A servo motor lies in a cavity of a slide table's body, shaft to the rear. This part holds it to the body's rear face and lets the belt be tensioned. Datum: motor axis and that face; u points away from the driven screw, v up.

- Motor: 15 mm pilot, M2 threads on a 16 mm square.
- The cavity spans u −10.8 to 11.7.
- Body threads: M2.5 at (−14.6, −7.4) and (−14.6, 4.5), M2 at (13.8, −8.2).
- Tensioning: a force gauge's pin pushes the motor along +u with 24 N while the screws are tightened.
- The motor's pulley, hub 10 across, starts 2 behind the face.
- Two 5 mm leads, one above the other about v −0.7, come out of an opening that reaches u 19.4. They must be secured here against a 30 N tug to the rear, with a cable tie 2.5 wide.
- 3,000 a year.

Only 2 mm separate the body from the pulley, so a flat plate 1.5 thick does the job. It is laser cut from DC01 steel, bent once and zinc plated.

The plate bridges the cavity: two slots on the screw's side and a third in an ear on the far side. Each lets the motor move by 1.7. A 2.5 mm hole between the first two takes the gauge's pin. A 15.1 hole centres the motor's pilot.

For the leads, a tab is bent up to the rear with an inside radius of 1.5. The tie goes round its 7 mm neck, and a head 10 wide stops it from slipping off. The leads lie against the tab with their axes at u 16.1, inside the opening.

The tug acts 5.5 from the tab's root: 30 × 5.5 = 165 N mm, on a section of 7 × 1.5² / 6 = 2.6 mm³, gives 63 MPa, which mild steel carries.

The part in CadQuery (millimetres):

```python
"""Motor plate."""

from math import sqrt
import cadquery as cq

ROD_Y, ROD_Z = -10, 16
LEAD_Z = 12.3
BELT_PITCH = 2
BELT_TEETH = 44
PULLEY_TEETH = 18
CENTRES = (BELT_TEETH - PULLEY_TEETH) * BELT_PITCH / 2
MOTOR_Z = 13
MOTOR_Y = ROD_Y + sqrt(CENTRES**2 - (ROD_Z - MOTOR_Z) ** 2)
MOTOR_PILOT = 15
MOTOR_HOLES = 16
MOTOR_PLATE_T, MOTOR_PLATE_EDGE, MOTOR_PLATE_NEAR = 1.5, 2.3, -18
TENSION_SCREWS = [(1.2, 5.6), (1.2, 17.5)]
TENSION_SLOT = (4.2, 2.7)
EAR_SCREW = (29.6, 4.8)
EAR_SLOT = (3.7, 2.2)
EAR_W = 4.2
GAUGE_HOLE, GAUGE_HOLE_D = (1.2, 12), 2.5  # a force gauge's pin pushes here with 24 N, to tension the belt
TAB_FROM, TAB_BEND_R, TAB_W, TAB_HEAD, TAB_H = 10.6, 1.5, 7, (10, 2.2), 8.5  # bent up from the plate; the leads are tied to its neck
TAB_OUT = TAB_FROM + TAB_BEND_R + MOTOR_PLATE_T


def rounded(corners):
    """A sketch through (u, v, radius) corners."""
    points = [c[:2] for c in corners]
    shape = cq.Sketch().polygon(points + points[:1])
    for u, v, r in corners:
        if r:
            shape = shape.reset().vertices(cq.selectors.NearestToPointSelector((u, v, 0))).fillet(r)
    return shape.reset()


def from_motor(y, z):
    return y - MOTOR_Y, z - MOTOR_Z


def tab_outline(start):
    """The tab beyond its bend, laid out flat along +x from start."""
    end, (head_w, head_l) = start + TAB_H - TAB_BEND_R - MOTOR_PLATE_T, TAB_HEAD
    side = [(start, TAB_W / 2, 0), (end - head_l, TAB_W / 2, 0), (end - head_l, head_w / 2, 0.5), (end, head_w / 2, 0.8)]
    return rounded([(u, -v, r) for u, v, r in side] + side[::-1])


def motor_plate_flat():
    """Up to the tab's bend. Origin on the motor's axis."""
    half, r, (ear_u, ear_v), tab_v = MOTOR_HOLES / 2 + MOTOR_PLATE_EDGE, MOTOR_PLATE_EDGE, from_motor(*EAR_SCREW), LEAD_Z - MOTOR_Z
    ear_end, ear_top, relief = ear_u + (EAR_SLOT[0] + EAR_W - EAR_SLOT[1]) / 2, ear_v + EAR_W / 2, TAB_FROM - MOTOR_PLATE_T / 2
    outer = rounded([
        (ear_end, -half, EAR_W / 2 - 0.1), (ear_end, ear_top, EAR_W / 2 - 0.1), (relief, ear_top, 0.6), (relief, tab_v - TAB_W / 2, 0.6),
        (TAB_FROM, tab_v - TAB_W / 2, 0), (TAB_FROM, tab_v + TAB_W / 2, 0), (half, tab_v + TAB_W / 2, 0), (half, half, r),
        (MOTOR_PLATE_NEAR, half, r), (MOTOR_PLATE_NEAR, -half, r)])
    return (
        cq.Workplane("XY")
        .placeSketch(outer)
        .extrude(MOTOR_PLATE_T)
        .pushPoints([(0, 0)])
        .circle(MOTOR_PILOT / 2 + 0.05)
        .cutBlind(MOTOR_PLATE_T)
        .rarray(MOTOR_HOLES, MOTOR_HOLES, 2, 2)
        .circle(1.1)
        .cutBlind(MOTOR_PLATE_T)
        .pushPoints([from_motor(y, z) for y, z in TENSION_SCREWS])
        .slot2D(*TENSION_SLOT)
        .cutBlind(MOTOR_PLATE_T)
        .pushPoints([(ear_u, ear_v)])
        .slot2D(*EAR_SLOT)
        .cutBlind(MOTOR_PLATE_T)
        .pushPoints([from_motor(*GAUGE_HOLE)])
        .circle(GAUGE_HOLE_D / 2)
        .cutBlind(MOTOR_PLATE_T)
    )


rise, tab_v = TAB_BEND_R + MOTOR_PLATE_T, LEAD_Z - MOTOR_Z
bend = (
    cq.Workplane("YZ", origin=(TAB_FROM, tab_v, 0))
    .center(0, MOTOR_PLATE_T / 2)
    .rect(TAB_W, MOTOR_PLATE_T)
    .revolve(90, (0, rise - MOTOR_PLATE_T / 2), (-1, rise - MOTOR_PLATE_T / 2))
)
tab = (
    cq.Workplane(cq.Plane(origin=(TAB_OUT, tab_v, 0), xDir=(0, 0, 1), normal=(-1, 0, 0)))
    .placeSketch(tab_outline(rise))
    .extrude(MOTOR_PLATE_T)
)

result = motor_plate_flat().union(bend).union(tab)
```
